One link opens the jaw of a toy dinosaur, but the jaw hangs from both sides of the neck. This part joins the two sides and takes the link's push.

It lies between the neck's cheeks, whose inner faces are 18.6 mm either side of the centre plane. On each side a pivot pin enters it with a 5 mm hexagon, from 12 to 18.1 mm off centre. The link's pin has a 3 mm shoulder and stands 11.1 mm from the pivot axis, with room for this part between 11.7 and 14.5 mm on one side. The link itself lies further in, from 9.1 to 11.7 mm. With that arm along x and y pointing to its side, a corner of both hexagons lies at −21°, measured from x toward z.

A jaw held nearly open can bring 97 N on the link, at 62° to the arm. Indoor toy, 200,000 a year.

Both jaw pivots must turn together, so one acetal moulding spans the neck: a 4.6 mm shaft with an 8.4 mm socket at each end.

The held jaw gives 97 × sin 62° × 11.1 = 950 mN m. Half of that crosses to the far side and twists the shaft at about 25 MPa.

The arm is a plate 2.2 mm thick, which fits the 2.8 mm gap, and 8 mm wide from the socket to the end round the eye. At the socket's edge it bends at about 25 MPa. The link's middle lies 2.7 mm beside the plate's, so it also bends the plate sideways, by up to 97 × cos 62° × 2.7 = 123 mN m or 19 MPa, and pulls on it at 3 MPa. Together that is up to 47 MPa, below acetal's yield of some 65. At 5.4 mm wide the same sum would be 87 MPa, and the arm could give way at its root. The link also twists the plate, by up to 97 × sin 62° × 2.7 = 231 mN m. That is 22 MPa of shear, and the push across the arm adds 7. With 22 MPa of sideways bending and pull, the middle of the plate's inner face comes to √(22² + 3 × 29²) = 55 MPa, the highest at the root and still below yield. This root is still the place to watch in tests.

The sockets are 4.95 mm across flats for a press fit and leave 1.3 mm of wall at the hexagon's corners. Each is closed at its inner end. The whole piece is 36.2 mm long and has about 0.5 mm free at each cheek.

As its shaft is thinner than both ends, it cannot be drawn along its axis. The mould parts along the shaft, and slides form the sockets and the eye.

The part in build123d (millimetres):

```python
"""Jaw lever. A shaft between the neck's cheeks, with a socket for a jaw pin at each end."""

import math
from build123d import *

DRAFT = 1.0
TIGHT = 0.05
LEAD_IN = 0.25
RUN = 0.15  # a steel shaft's play in a moulded hole
JAW_AJAR = 3  # the teeth keep it open so far
JAW_KEY = 5.0
JAW_SOCKET = (12, 18.1)
WEDGE_WAY = 65
JAW_LEVER = (11.1, 47)
INNER_ROD_Y = (9.1, 11.7)
LEVER_PLATE_Y = (12, 14.2)
ARM_WIDE = 8  # right to the end round the eye: the link bends and twists the arm
HUB_D = 6.2
PIN_SHOULDER = 3


def polar(centre, r, way):
    return (centre[0] + r * math.cos(math.radians(way)), centre[1] + r * math.sin(math.radians(way)))


JAW_KEY_WAY = JAW_LEVER[1] - JAW_AJAR - WEDGE_WAY


def spot(axis, u, v, level):
    return Vector({"x": (level, u, v), "y": (u, level, v), "z": (u, v, level)}[axis])


def hexagon(across, way=0, centre=(0, 0)):
    return [polar(centre, across / math.sqrt(3), way + 60 * k) for k in range(6)]


def corners(points):
    ring = [complex(*p) for p in points]
    return list(zip(ring[-1:] + ring[:-1], ring, ring[1:] + ring[:1]))


def inset(points, by):
    """The outline with every side moved in by that much."""
    inward = 1j if sum((b.conjugate() * c).imag for _, b, c in corners(points)) > 0 else -1j
    moved = []
    for a, b, c in corners(points):
        p, q = (b - a) / abs(b - a), (c - b) / abs(c - b)
        moved.append(b + by * inward * (p + q) / (1 + (p.conjugate() * q).real))
    return [(p.real, p.imag) for p in moved]


def sketch(axis, points, level, r=0):
    """A flat outline square to the axis, its corners rounded to r as far as their sides allow."""
    at = lambda p: spot(axis, p.real, p.imag, level)
    if not r:
        return Face(Wire.make_polygon([spot(axis, *p, level) for p in points]))
    arcs = []
    for a, b, c in corners(points):
        p, q = (a - b) / abs(a - b), (c - b) / abs(c - b)
        half = math.acos((p.conjugate() * q).real) / 2
        run = min(r / math.tan(half), 0.45 * abs(a - b), 0.45 * abs(c - b))
        arcs.append((at(b + run * p), at(b + (p + q) / abs(p + q) * run * (1 - math.sin(half)) / math.cos(half)), at(b + run * q)))
    return Face(Wire([e for arc, after in zip(arcs, arcs[1:] + arcs[:1]) for e in (Edge.make_three_point_arc(*arc), Edge.make_line(arc[2], after[0]))]))


def pad(axis, points, start, end, r=0, draft=DRAFT):
    """The outline extruded along the axis, narrowing from start to end by the draft."""
    if not draft:
        return Solid.extrude(sketch(axis, points, start, r), spot(axis, 0, 0, end - start))
    top = inset(points, abs(end - start) * math.tan(math.radians(draft)))
    return Solid.make_loft([sketch(axis, points, start, r).outer_wire(), sketch(axis, top, end, r).outer_wire()], ruled=True)


def post(axis, centre, d, start, end, draft=0.6):
    """A round boss or core pin, d across at start and narrowing toward end."""
    base, high = Plane(spot(axis, *centre, start), z_dir=spot(axis, 0, 0, end - start)), abs(end - start)
    return Solid.make_cone(d / 2, d / 2 - high * math.tan(math.radians(draft)), high, base) if draft else Solid.make_cylinder(d / 2, high, base)


def bore(axis, d, start=-40, end=40, centre=(0, 0)):
    return post(axis, centre, d, start, end, draft=0)


def seat(axis, d, mouth, end, centre=(0, 0)):
    """A hole for a shaft or pin, with a lead-in at its mouth."""
    return bore(axis, d, mouth, end, centre) + post(axis, centre, d + 2 * LEAD_IN, mouth, mouth + math.copysign(LEAD_IN + 0.05, end - mouth), draft=45)


def cut(*solids):
    add(solids, mode=Mode.SUBTRACT)


def lever(length, hub, socket, way, d=HUB_D):
    """An arm along x on a hub with a hexagon socket. The socket would widen to a lead-in below y = 9.1 and above 18.1; this part's hub reaches past neither."""
    outline = hexagon(socket, way)
    with BuildPart() as arm:
        with BuildSketch(Plane.XZ.offset(-LEVER_PLATE_Y[1])):
            Circle(d / 2)
            with Locations((length / 2, 0)):
                SlotOverall(length + ARM_WIDE, ARM_WIDE)
        extrude(amount=LEVER_PLATE_Y[1] - LEVER_PLATE_Y[0])
        add([post("y", (0, 0), d, face, end, draft=0.5) for face, end in zip(LEVER_PLATE_Y, hub)])
        cut(pad("y", outline, -30, 30, draft=0), seat("y", PIN_SHOULDER + RUN, LEVER_PLATE_Y[1], 0, (length, 0)))
        cut(pad("y", outline, INNER_ROD_Y[0], 0, draft=-1), pad("y", outline, JAW_SOCKET[1], 30, draft=-1))
    return arm.part


hub = JAW_KEY + 3.4
with BuildPart() as shaft:
    add([lever(JAW_LEVER[0], (JAW_SOCKET[0] - 1.5, JAW_SOCKET[1]), JAW_KEY - TIGHT, JAW_KEY_WAY, hub), bore("y", hub, 1.5 - JAW_SOCKET[0], -JAW_SOCKET[1])])
    add([bore("y", 4.6, 1 - JAW_SOCKET[0], JAW_SOCKET[0] - 0.2), bore("y", hub - 1, JAW_SOCKET[0] - 1.5, JAW_SOCKET[0] - 0.2)])
    cut(pad("y", hexagon(JAW_KEY - TIGHT, JAW_KEY_WAY), 0.2 - JAW_SOCKET[0], -30, draft=0))

result = shaft.part
```
